This wheel drives or guides the track of a small toy robot; the same piece does both, four to a robot, 200,000 a year. The track is a chain of links with a round bar of 3.2 mm at each hinge. Under pull the bars lie 12.1 mm apart. Each is held between cheeks that leave 5.0 mm free. The tread stands 4.4 mm outside the bars' line, and the axle must lie 24 mm above the floor.

Datum is the axle's line and the wheel's middle plane. The links' inner edges come to 16.3 mm from the axle. Bushes 7.4 mm across sit on the axle with their faces 4.1 mm to each side, and the robot's frame begins 12 mm to the inside. The cross axle measures 4.75 mm, with 1.8 mm ribs. It brings 0.117 N m at most, at up to 150 rpm.

Axle height less tread leaves 24 - 4.4 = 19.6 mm to the bars' line. Ten notches at 12.1 mm give 12.1 / (2 sin 18°) = 19.58 mm, so ten it is. Each notch has a floor of 1.9 mm radius for the 1.6 mm bar and flares by 35 degrees to let bars in and out. The flange is 41 mm across and 3.6 mm thick, 0.7 mm clear of each cheek.

I mould the wheel in ABS. A drum 30 mm across and 15.8 mm wide stiffens the flange and stays 1.3 mm under the links. Inside it are a 1.6 mm web, a low ring and a 7.8 mm long hub between the bushes. Four pin holes sit round the hub.

At full torque one bar pulls with 117 / 19.58 = 6 N, little for a tooth some 8 mm wide. In the hub the torque presses each rib's flank with about 18 N. The hole opens from its middle by 0.55 degrees a side, so only some 2 mm of its length bears there. With 0.9 mm of flat flank that is 1.8 mm² and 10 MPa, a quarter of the 40 MPa or so at which ABS yields. The cross hole is tightest in the middle and opens both ways for its core pins.

CAD program (CadQuery, mm):

```python
"""Track wheel. A bar that lies in a notch has its middle on the pitch circle."""

import math
import cadquery as cq

U = 8
THICK, WIDE = 7.8, 7.4  # the hub's length and width
HOLE = 4.9
CORE_DRAFT = 0.55
AXLE, RIB, RIB_ROOT = 4.75, 1.8, 0.4
GRIP = 0.03  # the cross hole pinches its axle by so much, at the ribs' tips in its middle
CROSS_PLAY = 0.02  # across the ribs' flanks it is so much wider than its axle, so that a child can push the axle in and pull it out
PLAY = 0.1  # the web's corners are picked within so much of its face
DRAFT = 1
FLOOR_R = 0.8
PITCH = 12
BAR_D = 3.2
HINGE_PIN = 2.4
HINGE_HOLE = 2.6
PULLED_PITCH = PITCH + (HINGE_HOLE - HINGE_PIN) / 2  # each pin lies against the side of its hole
WHEEL_NOTCHES, WHEEL_D, WHEEL_DRUM = 10, 41, 30
DRUM_W, DRUM_WALL, FLANGE_W, WEB = 15.8, 1.3, 3.6, 1.6
NOTCH_R, NOTCH_FLARE = 1.9, 35
WHEEL_RING = 24
PITCH_R = PULLED_PITCH / 2 / math.sin(math.pi / WHEEL_NOTCHES)


def polar(radius, degrees):
    return radius * math.cos(math.radians(degrees)), radius * math.sin(math.radians(degrees))


def cross(flanks=0.0):
    """An axle's section, or a hole's that is so much wider across the ribs' flanks, with the tips still square."""
    return (
        cq.Sketch()
        .rect(AXLE + 1, RIB + flanks)
        .rect(RIB + flanks, AXLE + 1)
        .clean()
        .vertices(cq.selectors.BoxSelector((-RIB, -RIB, -1), (RIB, RIB, 1)))
        .fillet(RIB_ROOT - flanks / 2)
    )


def cross_flare(length, angle, tips):
    """A cross that opens from a hole's size at z = 0."""
    ribs = cq.Workplane("XY").placeSketch(cross(CROSS_PLAY)).extrude(length, taper=-angle)
    # the ribs' round tips run in a pin hole
    return ribs.intersect(cq.Workplane("XY").circle((AXLE + tips) / 2).extrude(length, taper=-angle))


notches = WHEEL_NOTCHES
outside = WHEEL_D
drum = WHEEL_DRUM
notch_at = PITCH_R + NOTCH_R - BAR_D / 2
notch_r = NOTCH_R
ring = WHEEL_RING

lean, flare = math.tan(math.radians(DRAFT)), math.tan(math.radians(NOTCH_FLARE))

# flange with flared notches
x, y = polar(notch_r, 90 + NOTCH_FLARE)
notch = (
    cq.Workplane("XY")
    .moveTo(x, y)
    .threePointArc((-notch_r, 0), (x, -y))
    .lineTo(x + 4, -y - 4 * flare)
    .lineTo(x + 4, y + 4 * flare)
    .close()
    .extrude(FLANGE_W, both=True)
    .val()
)
flange = (
    cq.Workplane("XY")
    .circle(outside / 2)
    .circle(drum / 2 - 0.5)
    .extrude(FLANGE_W / 2, both=True)
    .cut(
        cq.Workplane("XY")
        .polarArray(notch_at, 0, 360, notches)
        .eachpoint(lambda loc: notch.moved(loc), True)
    )
)

# upper half of the drum, web and hub
half = (
    cq.Workplane("XZ")
    .polyline([
        (0, 0),
        (drum / 2, 0),
        (drum / 2 - lean * DRUM_W / 2, DRUM_W / 2),
        (drum / 2 - DRUM_WALL, DRUM_W / 2),
        (drum / 2 - DRUM_WALL - lean * DRUM_W / 2, WEB / 2),
        (WIDE / 2 + 0.1, WEB / 2),
        (WIDE / 2, THICK / 2),
        (0, THICK / 2),
    ])
    .close()
    .revolve(360, (0, 0, 0), (0, 1, 0))
    .edges()
    .filter(lambda e: abs(e.Center().z - WEB / 2) < PLAY)
    .fillet(FLOOR_R)
)
rim = (
    cq.Workplane("XZ")
    .polyline([(ring / 2 - 1.2, 0), (ring / 2, 0), (ring / 2 - 0.1, 2.4), (ring / 2 - 1.1, 2.4)])
    .close()
    .revolve(360, (0, 0, 0), (0, 1, 0))
)
part = half.union(rim).mirror("XY", union=True).union(flange)

# through hole for the axle, tightest in the middle
core = cross_flare(U / 2, CORE_DRAFT, -GRIP)
part = part.cut(core).cut(core.mirror("XY"))

# pin holes in their bosses
places = cq.Workplane("XY").polarArray(U - 0.6, 45, 360, 4)
part = part.union(places.circle(HOLE / 2 + 1.2).extrude((WEB + 2.4) / 2, both=True))
part = part.cut(places.circle(HOLE / 2).extrude(U / 2, both=True))

result = part
```
